- Right half of a reception robot's white waist; right is negative x, y runs to the back, z from the floor.
- Outer skin, as z: half width, front y, back y. 350: 255, -255, 255. 470: 225, -251, 216. 590: 206, -247, 189. 710: 198, -232, 178.
- A drum ends below at 349; a metal trim starts above at 762.
- Three tongues of the drum stand behind the bottom edge, up to z = 358. An ABS former, 8 high, is bonded inside the top edge and screwed to the trim. They hold the edges in line.
- Steel tabs with M4 threads lie 3.15 inside the skin at z = 380 and 740: x = -40 in front, x = -112 behind.
- Behind, a removable cover 184 wide lies over the skin, for access to computers.
- In front, a display hides the middle. Two of its sockets, 24 in diameter and adjustable by 1.25, pass out at x = -50, z about 647 and 546, tilted 11°. Its lead, with a 30 mm plug, passes at x = -60, z about 450.
- A speaker sits inside the front at x = -112, z = 690, with M4 threads 76 apart.
- Knocks from guests and luggage; 200 a year.

This is a large, smooth, open shell at a low volume, so it is vacuum formed from ABS, 3 mm thick, then trimmed, drilled and painted.

Both upright edges lie in one plane, turned 10° about the robot's axis. The shell comes off its plug in one direction, and one flat cut trims both edges. The turn puts the front edge within a few millimetres of the middle, behind the display. The rear edge stays about 88 from the middle at the bottom and 75 at the top. That leaves the computers open to the back, and the cover, reaching to 92, still overlaps the edge.

The shell runs from 350 to 761.5, with seams of 1 and 0.5.

The socket holes are 30, which gives 3 mm round each socket for its adjustment and the tilt. The lead's hole is 32, so the plug passes. Screw holes are 5.5 for M4, since formed shells vary. Thirteen holes of 7 in front of the speaker let the sound out.

CAD program (FreeCAD, mm):

```python
"""Waist right."""

import math
import FreeCAD as App
import Part
from FreeCAD import Vector

SHELL, SEAM = 3, 0.5
FORM_DRAFT = 3  # the skin falls away by this to each side of the body's middle line, in front and behind
WAIST_Z0 = 350
TRIM_Z = 762
WAIST_TURN, WAIST_EDGE = 10, 45  # the plane on which a waist shell ends: open behind, for the back cover
VENT_D = 7
VENT_PITCH = 11
SPEAKER_X, SPEAKER_Z, SPEAKER_PITCH = 112, 690, 76  # in the front of the waist, behind the portrait display
BODY = [
    (290, 267, -258, 4, 271, 2, 2),
    (350, 255, -255, 0, 255, 2, 2),
    (410, 240, -253, -8, 236, 2.05, 2.05),
    (470, 225, -251, -20, 216, 2.15, 2.15),
    (530, 214, -250, -33, 200, 2.25, 2.25),
    (590, 206, -247, -45, 189, 2.35, 2.3),
    (650, 201, -241, -54, 182, 2.45, 2.35),
    (710, 198, -232, -60, 178, 2.55, 2.4),
    (770, 195, -222, -63, 175, 2.7, 2.45),
    (830, 192, -211, -64, 173, 2.8, 2.45),
    (890, 189, -200, -63, 171, 2.9, 2.45),
    (950, 186, -188, -59, 169, 2.9, 2.45),
    (1010, 184, -167, -51, 167, 2.9, 2.45),
    (1070, 183, -138, -40, 164, 2.8, 2.45),
    (1130, 182, -105, -26, 160, 2.7, 2.45),
    (1190, 181, -72, -10, 155, 2.6, 2.45),
]
DISPLAY_FOOT = (-366, 295)
DISPLAY_LEAN = 11
DISPLAY_H = 640
THIN = 2
SHELL_HOLE = 5.5
LOWER_Z = 400
MIDDLE_Z = TRIM_Z - THIN
TAB_DROP = 20
FRONT_TAB_X = 40
SIDE_TAB_X = 112
VESA = 100
SOCKET_OD = 24
SIDES = (-1, 1)
BIG = 900


def sin(angle):
    return math.sin(math.radians(angle))


def cos(angle):
    return math.cos(math.radians(angle))


def tan(angle):
    return math.tan(math.radians(angle))


# The display leans back: x across, y up the face, z out of it
DISPLAY_UP = Vector(0, sin(DISPLAY_LEAN), cos(DISPLAY_LEAN))
DISPLAY_OUT = Vector(0, -cos(DISPLAY_LEAN), sin(DISPLAY_LEAN))
DISPLAY = Vector(0, *DISPLAY_FOOT) + DISPLAY_UP * (DISPLAY_H / 2)


def meet(solid, start, way):
    """Where a ray from inside a body leaves it, and the outward normal there."""
    ray = Part.makeLine(start, start + way * BIG).common(solid)
    point = max((v.Point for v in ray.Vertexes), key=lambda p: p.dot(way))
    face = min(solid.Faces, key=lambda f: f.distToShape(Part.Vertex(point))[0])
    normal = face.normalAt(*face.Surface.parameter(point))
    return point, normal if normal.dot(way) > 0 else normal * -1


def arch(height, start, widest, end, full_start, full_end, draft=0, fade=3, count=20):
    """Points of half a section that stands on the x axis. Fullness 2 is an ellipse, 7 nearly square."""
    points = []
    for k in range(count + 1):
        c, s = cos(180 * k / count), round(sin(180 * k / count), 9)
        full, side = (full_start, start) if c > 0 else (full_end, end)
        r = (abs(c) ** full + s**full) ** (-1 / full)
        lean = tan(draft) * height * r * s * (1 - r * s) ** fade * r * c
        points.append((widest + (side - widest) * r * abs(c) + lean, height * r * s))
    return points


def inset(sections, wall):
    """The sections (z, points) of the surface that lies one wall inside the given one."""
    grid = [[Vector(x, y, z) for x, y in points] for z, points in sections]

    def across(row, k):
        return row[min(k + 1, len(row) - 1)] - row[max(k - 1, 0)]

    inner = []
    for i, (z, points) in enumerate(sections):
        normals = [across([row[k] for row in grid], i).cross(across(grid[i], k)).normalize() for k in range(len(points))]
        way = wall * math.copysign(1, normals[len(points) // 2].y)
        lift = way * sum(n.z for n in normals) / len(normals)
        steps = [(way - lift * n.z) / (1 - n.z**2) for n in normals]
        inner.append((z - lift, [(x - n.x * s, y and y - n.y * s) for (x, y), n, s in zip(points, normals, steps)]))
    return inner


def sculpt(sections):
    """A smooth solid through half sections and their mirror images."""
    wires = []
    for z, points in sections:
        edges = []
        for side in SIDES:
            # a section's x axis runs along the body's y axis
            curve = Part.BSplineCurve()
            curve.interpolate(
                Points=[Vector(-side * y, x, z) for x, y in points],
                Parameters=[float(k) for k in range(len(points))],
            )
            edges.append(curve.toShape())
        wires.append(Part.Wire(edges))
    return Part.makeLoft(wires, True, False, False, 8)


sections = [(z, arch(*row, FORM_DRAFT)) for z, *row in BODY]
body = sculpt(sections)
room = sculpt(inset(sections, SHELL))


def shell_seat(x, z, way):
    """A point on the front (-1) or back (1) of the body, and the normal there."""
    return meet(body, Vector(x, -50, z), Vector(0, way, 0))


FRONT_TAB = (FRONT_TAB_X, -1)
SIDE_TAB = (SIDE_TAB_X, 1)


def waist_seats():
    """Seats of the screws that go through the left shell into the tabs of the bulkheads."""
    return [shell_seat(x, z - TAB_DROP, way) for z in (LOWER_Z, MIDDLE_Z) for x, way in (FRONT_TAB, SIDE_TAB)]


def shell_drills(holes):
    return [Part.makeCylinder(d / 2, 8 * SHELL, point - normal * (4 * SHELL), normal) for point, normal, d in holes]


DISPLAY_LEAD, DISPLAY_LEAD_D = (60, -145), 32  # a moulded HDMI plug passes

SPEAKER_HOLES = [(0, side * SPEAKER_PITCH / 2) for side in SIDES]
GRILLE = [(column * VENT_PITCH * cos(30), (row - (count - 1) / 2) * VENT_PITCH) for column, count in ((-1, 4), (0, 5), (1, 4)) for row in range(count)]


def waist_holes():
    """Of the left shell: point, direction, diameter. Screws, the display's sockets and its lead, the speaker's screws and grille"""
    holes = [(point, normal, SHELL_HOLE) for point, normal in waist_seats()]

    starts = [(VESA / 2, y, SOCKET_OD + 6) for y in (-VESA / 2, VESA / 2)] + [(*DISPLAY_LEAD, DISPLAY_LEAD_D)]
    for x, y, d in starts:
        start = DISPLAY + Vector(x, 0, 0) + DISPLAY_UP * y - DISPLAY_OUT * 200
        holes.append((meet(body, start, DISPLAY_OUT)[0], DISPLAY_OUT, d))

    # On the skin of the left waist shell, with y up along it
    seat, out = shell_seat(SPEAKER_X, SPEAKER_Z, -1)
    across = Vector(0, 0, 1).cross(out).normalize()
    up = out.cross(across)
    for points, d in ((SPEAKER_HOLES, SHELL_HOLE), (GRILLE, VENT_D)):
        for x, y in points:
            start = seat + across * x + up * y - out * 50
            holes.append((meet(body, start, out)[0], out, d))
    return holes


def make_waist_left():
    """Turned so that its two upright edges lie in a plane of constant x."""

    def turned(shape):
        return shape.rotated(Vector(0, 0, 0), Vector(0, 0, 1), WAIST_TURN)

    shell = turned(body).cut(turned(room))
    shell = shell.common(Part.makeBox(BIG, BIG, TRIM_Z - SEAM - WAIST_Z0, Vector(WAIST_EDGE, -BIG / 2, WAIST_Z0)))
    return shell.cut([turned(drill) for drill in shell_drills(waist_holes())])


result = make_waist_left().mirror(Vector(0, 0, 0), Vector(1, 0, 0))
Part.show(result)
```
